Each end of a kitchen spray hose needs a fitting inside it, 6,000 a year, to carry water at 8.6 bar and 82 °C and hold when the hose is tugged with 100 N. Measured from the face the hose is screwed against, a rubber washer fills the first 1.7 mm, the hose with its 10 mm rubber bore begins at 7 mm, and a brass ferrule is crimped round the hose as far as 18 mm. The ferrule starts at 3.7 mm with an inward lip 2 mm thick that closes to 12 mm in diameter, and a nut with a 21 mm thread core pushes the ferrule toward the washer.

The insert has to seal at its face, lock to the ferrule and grip the liner, and it is turned from brass bar in that order. The flange is 20.6 mm across, so it passes through the nut's 21 mm core, and 2 mm thick. It squeezes the washer when the nut pushes the ferrule against its back.

Behind it is a groove 12 mm in diameter and 2.1 mm wide for the ferrule's lip. Pressure on the 10 mm bore adds 68 N to the 100 N tug. Whatever the barbs take of that pulls the flange back against the lip, at under 1 MPa. The 13 mm shoulder behind the groove keeps the ferrule from sliding off while the nut is loose.

Three barbs of 10.8 mm stand on a 10 mm stem under the crimp and bite into the liner. The water bore is 7.5 mm, which leaves 1.25 mm of wall to resist the crimp. It is hidden, so it isn't plated.

The model, in FreeCAD:

```python
"""Hose insert. A flange, a groove for the ferrule's lip, and three barbs inside the liner"""

import FreeCAD as App
import Part
from FreeCAD import Vector

HOSE_CORE = 21  # 7/8-20 UNEF, pre-rinse hose ends
WASHER_SET = 1.7
HOSE_BORE = 10
HOSE_START, BARBS, INSERT_BORE, LOCK_D, LOCK_L = 7, (0.5, 4.5, 8.5), 7.5, 12, 2
FERRULE_Z = WASHER_SET + 2

barbs = [(d / 2, HOSE_START + z + dz) for z in BARBS for d, dz in ((HOSE_BORE, 0), (HOSE_BORE + 0.8, 0.4), (HOSE_BORE + 0.8, 0.7), (HOSE_BORE, 3))]
top = barbs[-1][1]
profile = [(0, HOSE_START), (HOSE_BORE / 2, HOSE_START), *barbs, (0, top), (0, HOSE_START)]
barbed = Part.Face(Part.makePolygon([Vector(r, 0, z) for r, z in profile])).revolve(Vector(0, 0, 0), Vector(0, 0, 1), 360)

lip_z = FERRULE_Z + LOCK_L + 0.1
flange = Part.makeCylinder((HOSE_CORE - 0.4) / 2, FERRULE_Z - WASHER_SET, Vector(0, 0, WASHER_SET))
groove = Part.makeCylinder(LOCK_D / 2, LOCK_L + 0.1, Vector(0, 0, FERRULE_Z))
lip = Part.makeCylinder((LOCK_D + 1) / 2, HOSE_START - lip_z, Vector(0, 0, lip_z))
bore = Part.makeCylinder(INSERT_BORE / 2, top - WASHER_SET + 2, Vector(0, 0, WASHER_SET - 1))

result = flange.multiFuse([groove, lip, barbed]).cut(bore).removeSplitter()
Part.show(result)
```
